- Tie rod in a linkage that keeps a robot's tool level. It joins two pivots 140 mm apart. Datum: centre of the first pivot, x toward the second.
- Each pivot is an M4 screw with a flanged ball bearing, 4 × 13 × 5 mm, flange 15 × 1 mm, between two 0.8 mm washers. That leaves 6.6 mm from the neighbouring link's face to the 7 mm screw head.
- When the linkage is folded, a bolt head 10 mm in diameter stands at x = 19.7 mm, 15.4 mm to one side. Keep 6 mm clear of it.
- Load: 8.5 N along the line of pivots, push or pull.
- Length errors tilt the tool, so the centre distance matters more than strength.
- Used indoors. 400 a year, two per arm.

A straight rod 10 mm wide would pass the bolt head with only 5.4 mm. This one bends away by 11.5 mm at x = 25 mm. The nearest point is then the eye itself, about 9 mm off.

The bend costs little strength: 8.5 N × 11.5 mm on a section modulus of 70 mm³ is 1.4 MPa. PLA printed flat, with the layers in the plane of the bend, carries that easily.

The rod is 6 mm thick, which leaves 0.4 mm to the neighbouring link and 0.2 mm to the screw head's plane. Two long chamfers narrow the shank to a 4 mm crest.

The eyes are octagons 20.5 mm across, with 2.45 mm of wall round the flange recess. Both bearings go in from the same side. Their seats are reamed to 12.95 mm in one jig, so the jig and not the printer sets the 140 mm.

CAD program (CadQuery, mm):

```python
"""Cranked rod. It lies on the face toward the neighbouring link. It bends to +y, as the bolt head stands on the -y side."""

from math import atan2, cos, degrees, pi, radians, sin
import cadquery as cq

LINK = 140  # between the pivots' centres
LEAD_IN = 0.4
PRESS = 0.05  # a reamed hole is so much under its steel part
BEARING_D = 13
FLANGE_W = 1
SEAT_D, FLANGE_SEAT_D = BEARING_D - PRESS, 15.6
ROD_W = 10
ROD_T = 6
ROD_CREST = 4
KNEE = (25, 11.5)
EYE_FLATS, EYE_SUNK = 20.5, 0.6


def polar(radius, angle, about=(0, 0)):
    return about[0] + radius * cos(radians(angle)), about[1] + radius * sin(radians(angle))


def corners(flats, about=(0, 0)):
    """An octagon's corners, anticlockwise from the top of its right side."""
    return [polar(flats / 2 / cos(pi / 8), 22.5 + 45 * k, about) for k in range(8)]


def bearing_seat(depth, sunk=0.0):
    """The tool for a flanged bearing's seat: down from a face at z = 0, with the flange's recess and a lead-in."""
    step = -sunk - FLANGE_W
    return (
        cq.Workplane("XZ")
        .polyline([(0, 0), (FLANGE_SEAT_D / 2, 0), (FLANGE_SEAT_D / 2, step), (SEAT_D / 2 + LEAD_IN, step),
                   (SEAT_D / 2, step - LEAD_IN), (SEAT_D / 2, -depth), (0, -depth)])
        .close()
        .revolve(360, (0, 0, 0), (0, 1, 0))
    )


def shank(knee, width):
    """A rod's outline between its eyes, mitred at the knee."""
    first, second = atan2(knee[1], knee[0]), atan2(knee[1], knee[0] - LINK) - pi
    mitre = width / 2 / cos((first - second) / 2)
    edges = [[polar(side * width / 2, degrees(first) + 90), polar(side * mitre, degrees(first + second) / 2 + 90, knee),
              polar(side * width / 2, degrees(second) + 90, (LINK, 0))] for side in (-1, 1)]
    return [*edges[0], *reversed(edges[1])]


bevel, eye = (ROD_W - ROD_CREST) / 2, corners(EYE_FLATS)
neck = EYE_FLATS / 2 + eye[0][1] - ROD_CREST / 2
seat = bearing_seat(ROD_T, EYE_SUNK)

part = (
    cq.Workplane("XY")
    .polyline(shank(KNEE, ROD_W))
    .close()
    .extrude(ROD_T)
    .faces(">Z")
    .edges()
    .filter(lambda e: e.Length() > 1.5 * ROD_W)
    .chamfer(bevel)
)
eye_body = (
    cq.Workplane("XY")
    .polyline([(neck, ROD_CREST / 2), *eye[1:7], (neck, -ROD_CREST / 2)])
    .close()
    .extrude(ROD_T)
)
for x in (0, LINK):
    angle = degrees(atan2(KNEE[1], KNEE[0] - x))
    part = part.union(eye_body.rotate((0, 0, 0), (0, 0, 1), angle).translate((x, 0, 0)))
for x in (0, LINK):
    part = part.cut(seat.translate((x, 0, ROD_T)))

result = part
```
